Please design the plate between a robot's lift guides and its arm. Datum: the middle of the face that meets the guide blocks; x across, y up.

Behind it are four blocks centred at (±125, ±130), each with four M8 threads at ±25 both ways, and a nut housing with M10 threads at (±38, -20) and (±38, 30) and 8 mm dowels at (±15, 5). In front, the arm's root covers about 340 x 370 mm, but for an opening in its middle from x = -90 to 90 and y = -59 to 75. Its M12 screws sit at (±140, ±135), (±58, ±126) and (±58, ±160), its 12 mm dowels at (±135, -32), and they come from the arm's side.

Cover frames are screwed to the top and bottom edges with M6 at x = -90, 0 and 90, 12.5 mm from the datum face. The buffers' contact planes want those edges at y = ±190.

The arm brings 3 kN m of tilt, and as much about the vertical when it slews. 150 a year.

Everything behind the plate is fixed before the arm arrives, so the blocks' screw heads have to vanish under the arm's root; the housing's lie in its opening, and are sunk alike. That settles the thickness. In 25 mm, M8 heads sink 9 mm and M10 heads 11 mm, with 16 and 14 mm left under them. The arm's M12 threads get the whole depth, about two diameters, which aluminium needs.

Tilt pulls the outermost M12 with 3,000,000 × 160/238,800 = 2 kN. Slewing pulls the screws at x = ±140 with 3,000,000 × 140/105,300 = 4 kN. Tilt adds 1.7 kN at the upper two, so these bear the most, 5.7 kN, far below the 40 kN or so to which an M12 of class 8.8 is tightened.

The plate is 340 x 380 mm, about as wide as the arm's root and 5 mm taller at each end. It is milled from 6061-T6 tooling plate: flat on both faces, and light, since the lift raises it with every carton. Anodising protects it.

Dowels at both interfaces let arm and nut housing come off and return to their places. The edge threads lie in mid-thickness and are cut in a jig.

CAD program (build123d, mm):

```python
"""Carriage plate. Lies on the face that meets the blocks; x runs across the column and y up it."""

from collections import namedtuple
from build123d import *

UP = (0, 0, 1)
DOWN = (0, 0, -1)
ON_BASE = (Align.CENTER, Align.CENTER, Align.MIN)
PITCH = {3: 0.5, 4: 0.7, 5: 0.8, 6: 1, 8: 1.25, 10: 1.5, 12: 1.75, 16: 2}
CORE = {3: 2.5, 4: 3.3, 5: 4.2, 6: 5, 8: 6.8, 10: 8.5, 12: 10.2, 16: 14}
CLEAR = {3: 3.4, 4: 4.5, 5: 5.5, 6: 6.6, 8: 9, 10: 11, 12: 13.5, 16: 20}
SINK = {4: 8, 5: 10, 6: 11, 8: 15, 10: 18, 12: 20}  # counterbores for the heads of cap screws
THREAD = {5: 12, 6: 16, 8: 18, 10: 24, 12: 24}  # depth of blind threads
EDGE_BREAK = 0.3  # plates too large for the tumbler have their cut edges broken at the bench


def grid(xs, ys):
    return [(x, y) for x in xs for y in ys]


def both(size):
    return -size, size


def shifted(points, *centres):
    return [(x + u, y + v) for u, v in centres for x, y in points]


def at_z(z, points):
    return [(x, y, z) for x, y in points]


def at_y(y, points):
    return [(x, y, z) for x, z in points]


RAIL_X = 205
RAIL_Y = 125
Guide = namedtuple("Guide", "name rail block gap height holes screw pitch")
LIFT_GUIDE = Guide("linear guide size 35, rail with two wiped ball blocks", (34, 29), (112, 70), 7.5, 55, grid(both(25), both(25)), 8, 80)
CARRIAGE = (380, 340, 25)
CARRIAGE_X = RAIL_X + LIFT_GUIDE.height
BLOCK_Z = 130
HOUSING_SCREWS = grid(both(38), (-20, 30))
HOUSING_DOWELS = grid(both(15), [5])
END_FRAME_SCREWS = grid([CARRIAGE_X + CARRIAGE[2] / 2], (-90, 0, 90))
ROOT_DOWELS = grid(both(135), [-32])
ROOT_SCREWS = grid(both(140), both(135)) + grid(both(58), (*both(126), *both(160)))


def facing(points, way=UP):
    return [Plane(point, z_dir=way).location for point in points]


def holes(points, diameter, depth, way=DOWN):
    with Locations(*facing(points, way)):
        Cylinder(diameter / 2, depth, align=ON_BASE, mode=Mode.SUBTRACT)


def drilled(points, diameter, depth, way=DOWN):
    """Blind holes that end in the drill's point."""
    holes(points, diameter, depth, way)
    with Locations(*facing([Vector(point) + Vector(way) * depth for point in points], way)):
        Cone(diameter / 2, 0, diameter * 0.18, align=ON_BASE, mode=Mode.SUBTRACT)


def tapped(points, size, way=DOWN, depth=None):
    """Blind threads, drilled three pitches deeper."""
    depth = depth or THREAD[size]
    drilled(points, CORE[size], depth + 3 * PITCH[size], way)
    holes(points, size, depth, way)


def sunk(points, size, depth, way=DOWN):
    holes(points, CLEAR[size], depth, way)
    holes(points, SINK[size], size + 1, way)


def break_edges():
    """Round both faces of a plate, before its screw holes go in."""
    chamfer(edges().filter_by(Plane.XY), EDGE_BREAK)


BLOCK_SCREWS = shifted(LIFT_GUIDE.holes, *grid(both(RAIL_Y), both(BLOCK_Z)))
CARRIAGE_EDGE_SCREWS = [(y, CARRIAGE[2] / 2) for _, y in END_FRAME_SCREWS]

height, width, thickness = CARRIAGE
with BuildPart() as plate:
    with BuildSketch():
        RectangleRounded(width, height, 5)
    extrude(amount=thickness)
    break_edges()
    sunk(at_z(thickness, BLOCK_SCREWS), 8, thickness)
    sunk(at_z(thickness, HOUSING_SCREWS), 10, thickness)
    holes(at_z(thickness, ROOT_SCREWS + ROOT_DOWELS), 12, thickness)
    holes(at_z(thickness, HOUSING_DOWELS), 8, thickness)
    for side in both(1):
        tapped(at_y(side * height / 2, CARRIAGE_EDGE_SCREWS), 6, (0, -side, 0))

result = plate.part
```
